Please draw the piece that keeps a spur gear on the end of a motor shaft. The gear has a 25 mm bore, opened to 26.6 mm by its chamfer, and a keyway that reaches 15.8 mm from the axis. Its teeth start at a radius of about 42 mm. Behind it is a shoulder on the shaft.

The shaft ends 1 mm inside the gear's front face and has an M8 thread, 20 mm deep. A fixed cover stands 15 mm in front of the gear. Spur teeth give no real thrust, but the gear reverses often and must not creep, and the key must not work its way out. It runs in grease. Twelve a year.

A flat disc under an M8 screw is enough, because there is hardly any thrust. It is laser cut from 3 mm S235 and blackened.

The diameter is 36 mm. At 18 mm radius it covers the keyway's 15.8 mm, so the key is shut in, and it bears on the gear from 26.6 mm outwards. The shaft stops 1 mm short, so the disc presses on the gear and not on the shaft's end.

That holds only if the screw is tightened lightly, because its pull is the disc's real load. The disc bridges the bore from the edge of the screw's head, at 6.5 mm radius, to 13.3 mm. At 235 MPa it folds into a cone at 2π × 235 × 3² / 4 × (18 - 4.5) / (13.3 - 6.5) = 6600 N. The usual 25 N m on an M8 gives 25 / (0.2 × 0.008) = 15 600 N, and would push the disc down onto the shaft's end. So tighten the screw to 5 N m, which gives about 3100 N and is plenty for a gear with hardly any thrust. So light a pull won't keep the screw from working loose as the gear reverses: set it in medium thread-locking compound, on threads free of grease.

The hole is 9 mm, the normal clearance for M8. Disc and screw head together stand 3 + 8 = 11 mm out, which leaves 4 mm to the fixed cover.

CAD program (CadQuery, mm):

```python
"""Pinion washer."""

import cadquery as cq

CLEAR = {3: 3.4, 4: 4.5, 5: 5.5, 6: 6.6, 8: 9, 10: 11, 12: 13.5}

result = cq.Workplane("XY").circle(18).circle(CLEAR[8] / 2).extrude(3)
```
